An eight-sided robot cabinet needs its left outer wall, which runs from a seam 84 mm right of the centre line at the front, round the left side, to a panel edge 84 mm left of it at the rear. With z = 0 on the chassis plate, support tabs tapped M3 lie 248 mm from the upright axis: with holes in pairs, 90 mm apart about the middle of the face, on the left and left-rear faces at z = 142 and on the left-rear again at z = 587, and a single hole at mid-face on the left at z = 673; the plate has two slots, 2.6 mm wide and also 90 mm apart, under the left-rear face, the deck rests at z = 681, where four M3 screws join it to the wall, and a drawer front, with a fixed apron below it, needs the front and left-front faces open up to z = 583, as far as 238.7 mm left of the centre line. A 50 mm loudspeaker sits behind the left-front face at z = 635; hands push with up to 130 N and trolleys dent the wall, so one person must be able to swap it; 100 a year.

One sheet with four 45° bends covers all five faces without a joint. It is 2 mm 5052, which brings the outside to 250 mm from the axis; steel would weigh nearly three times as much.

For a swap, the deck is unscrewed and raised first. Two tongues, 20 wide and 2.5 long, then lift out of the plate's slots. One countersunk screw holds the top of the left face; it centres itself and so sets the wall's place, and is tightened first. Six M3 screws in 4 mm holes then take up errors of 0.5 mm each way.

The model lacks the four cleats that take the deck's screws and hold the brow. They must be welded inside the top edge before the wall is coated: 5052 angles, 20 x 20 x 3 and 16 wide, flush with the edge and tapped M3 11 mm in from the wall. One sits 74 mm right of the centre line on the front face, one 84 mm forward of the middle of the left-front face, and two 81 mm either side of the middle of the left face.

The drawer's opening leaves a brow 98 high across the front and left-front faces, and below it a 16 mm jamb at the rear end of the left-front face.

The loudspeaker speaks through 2.2 mm holes at 4.5 pitch, in a round field about 57 mm across.

Laser and press brake suit 100 a year. Cut edges are broken 0.3, since hands meet them, and the wall is powder coated.

The model, in build123d:

```python
"""White skin."""

import math
from build123d import *

REAR, RIGHT_REAR, RIGHT, RIGHT_FRONT, FRONT, LEFT_FRONT, LEFT, LEFT_REAR = range(0, 360, 45)
HALF = 250  # centre to each face
CORNER = HALF * math.tan(math.radians(22.5))  # half the width of a face
DECK_Z = 880  # top of the deck over the floor
SKIRT_Z = 30  # ground clearance
SKIN_T = 2
SEAM = 0.4  # between two panels
EDGE_BREAK = 0.3  # on the cut edges of the panels that a hand meets
SEAM_Y = 84  # where the white panels meet the black ones
BROW = 100  # from the deck's top down to the drawer's opening
JAMB = 16  # what the skins keep of the front facets
HATCH_Y = 84  # half the width of the rear panel
GRILLE_D, GRILLE_PITCH, GRILLE_HOLE, GRILLE_Z = 54, 4.5, 2.2, DECK_Z - 48
STAY_Z = DECK_Z - 10  # the screw at the top of each side
CLEAR = {2: 2.2, 2.5: 2.7, 3: 3.4, 4: 4.5, 5: 5.5, 6: 6.6, 8: 9, 12: 13}  # clearance holes
SUNK = {2: 4.48, 2.5: 5.6, 3: 6.72}  # countersinks for ISO 10642 heads
SKIN_HOLE = 4  # for M3, with 0.5 of play each way
TONGUE_W = 20
TONGUE_L = 2.5
PAN_T = 4
PAN_TOP = SKIRT_Z + PAN_T
PILLAR_L = 160
PLATE_T = 3
CHASSIS_Z = PAN_TOP + PILLAR_L
CHASSIS_TOP = CHASSIS_Z + PLATE_T
FLOOR_Z = CHASSIS_TOP + PILLAR_L
FLOOR_TOP = FLOOR_Z + PLATE_T
TAB_PITCH = 90
MID_SCREW_Z = FLOOR_TOP - 21
SHELF_TOP = DECK_Z - 112
TOP_SCREW_Z = SHELF_TOP + 16
HIGH = (Align.CENTER, Align.CENTER, Align.MAX)


def face_plane(face, reach=HALF, z=0):
    """On one of the cabinet's faces: x runs along it, y up, z outward."""
    c, s = math.cos(math.radians(face)), math.sin(math.radians(face))
    return Plane((reach * c, reach * s, z), (-s, c, 0), (c, s, 0))


def corner(face, reach=HALF):
    """The corner at the anticlockwise end of a face."""
    at = face_plane(face, reach).from_local_coords((CORNER * reach / HALF, 0, 0))
    return at.X, at.Y


def bent(points, t):
    """Section of a bent sheet. One face runs through the points, the metal lies to their left, inside radius t."""
    p = [Vector(q) for q in points]
    ways = [(b - a).normalized() for a, b in zip(p, p[1:])]
    lefts = [Vector(-w.Y, w.X) for w in ways]
    edges = [Edge.make_line(p[0], p[0] + lefts[0] * t), Edge.make_line(p[-1], p[-1] + lefts[-1] * t)]
    for depth in (0, t):
        at = p[0] + lefts[0] * depth
        for k in range(1, len(p) - 1):
            turn = math.atan2(ways[k - 1].cross(ways[k]).Z, ways[k - 1].dot(ways[k]))
            radius = 2 * t if turn > 0 else -t
            centre = p[k] - ways[k - 1] * radius * math.tan(turn / 2) + lefts[k - 1] * radius
            a, b, c = (centre - n.normalized() * (radius - depth) for n in (lefts[k - 1], lefts[k - 1] + lefts[k], lefts[k]))
            edges += [Edge.make_line(at, a), Edge.make_three_point_arc(a, b, c)]
            at = c
        edges.append(Edge.make_line(at, p[-1] + lefts[-1] * depth))
    return Face(Wire.combine(edges)[0])


def deburred(sheet, t, size):
    """Breaks the outline and the windows of a sheet, on both its faces; size 0 leaves it as cut."""
    if not size:
        return sheet
    normals = {}
    for face in sheet.faces():
        for edge in face.edges():
            if not edge.is_closed and abs(edge.length - t) > 0.01:
                normals.setdefault(edge, []).append(face.normal_at(edge @ 0.5))
    with BuildPart() as part:
        add(sheet.chamfer(size, None, [edge for edge, pair in normals.items() if abs(pair[0].dot(pair[-1])) < 0.1]))
    return part.part


def turned(*outline):
    """A solid of revolution about z from its (radius, z) outline."""
    return Solid.revolve(Plane.XZ * Face(Wire.make_polygon(outline)), 360, Axis.Z)


def countersink(d):
    """A clearance hole under z = 0 that takes an ISO 10642 head flush, in a wall of up to 4."""
    r, head = CLEAR[d] / 2, SUNK[d] / 2
    return turned((0, 0), (0, -4), (r, -4), (r, r - head), (head, 0))


SKIN_H = DECK_Z - SKIN_T - CHASSIS_TOP
PAIR = (-TAB_PITCH / 2, TAB_PITCH / 2)


def skin_screws(side, rear_facet):
    """Face, place along it and height of a skin's screws"""
    return [(side, x, MID_SCREW_Z) for x in PAIR] + [(rear_facet, x, z) for x in PAIR for z in (MID_SCREW_Z, TOP_SCREW_Z)]


WHITE_SCREWS = skin_screws(LEFT, LEFT_REAR)
WHITE_STAY = (LEFT, 0, STAY_Z)
FACETS = {RIGHT_FRONT: -1, LEFT_FRONT: 1}  # the way along each front facet that leads rearward


def screw_place(face, along, z, reach=HALF):
    return face_plane(face, reach, z).location * Pos(along, 0)


def tongues(*faces):
    """Places on the underside of a panel's edge; x runs along it."""
    return [Rot(0, 0, face + 90) * Pos(x, SKIN_T / 2 - HALF) for face in faces for x in PAIR]


def skin(outline, front_facet, rear_facet, screws, stay):
    """One side of the cabinet, with its share of the brow."""
    with BuildPart() as part:
        with BuildSketch():
            add(bent(outline, SKIN_T))
        extrude(amount=SKIN_H)
        with BuildSketch(face_plane(front_facet)):  # opening for apron and drawer
            with Locations((FACETS[front_facet] * (CORNER - JAMB - HALF), 0)):
                Rectangle(2 * HALF, 2 * (DECK_Z - BROW - CHASSIS_TOP))
        extrude(amount=0.8 * HALF, both=True, mode=Mode.SUBTRACT)
        with Locations(*tongues(rear_facet)):
            Box(TONGUE_W, SKIN_T, TONGUE_L, align=HIGH)
        with Locations(*[Pos(0, 0, -CHASSIS_TOP) * screw_place(*screw) for screw in screws]):
            Hole(SKIN_HOLE / 2, 2 * SKIN_T)
        with Locations(Pos(0, 0, -CHASSIS_TOP) * screw_place(*stay)):
            add(countersink(3), mode=Mode.SUBTRACT)
    return part.part


edge = EDGE_BREAK

outline = [(-HALF, SEAM_Y - SEAM / 2), *map(corner, (FRONT, LEFT_FRONT, LEFT, LEFT_REAR)), (HALF, -HATCH_Y)]
steps, r = [(k + 0.5) * GRILLE_PITCH for k in range(-6, 6)], GRILLE_HOLE / 2
with BuildPart() as part:
    add(deburred(skin(outline, LEFT_FRONT, LEFT_REAR, WHITE_SCREWS, WHITE_STAY), SKIN_T, edge))
    with Locations(face_plane(LEFT_FRONT, z=GRILLE_Z - CHASSIS_TOP)):  # speaker grille
        with Locations(*[(x, y) for x in steps for y in steps if math.hypot(x, y) < GRILLE_D / 2 + 0.5]):
            add(turned((0, 0), (0, -SKIN_T), (r, -SKIN_T), *([(r, -edge)] if edge else []), (r + edge, 0)), mode=Mode.SUBTRACT)

result = part.part
```
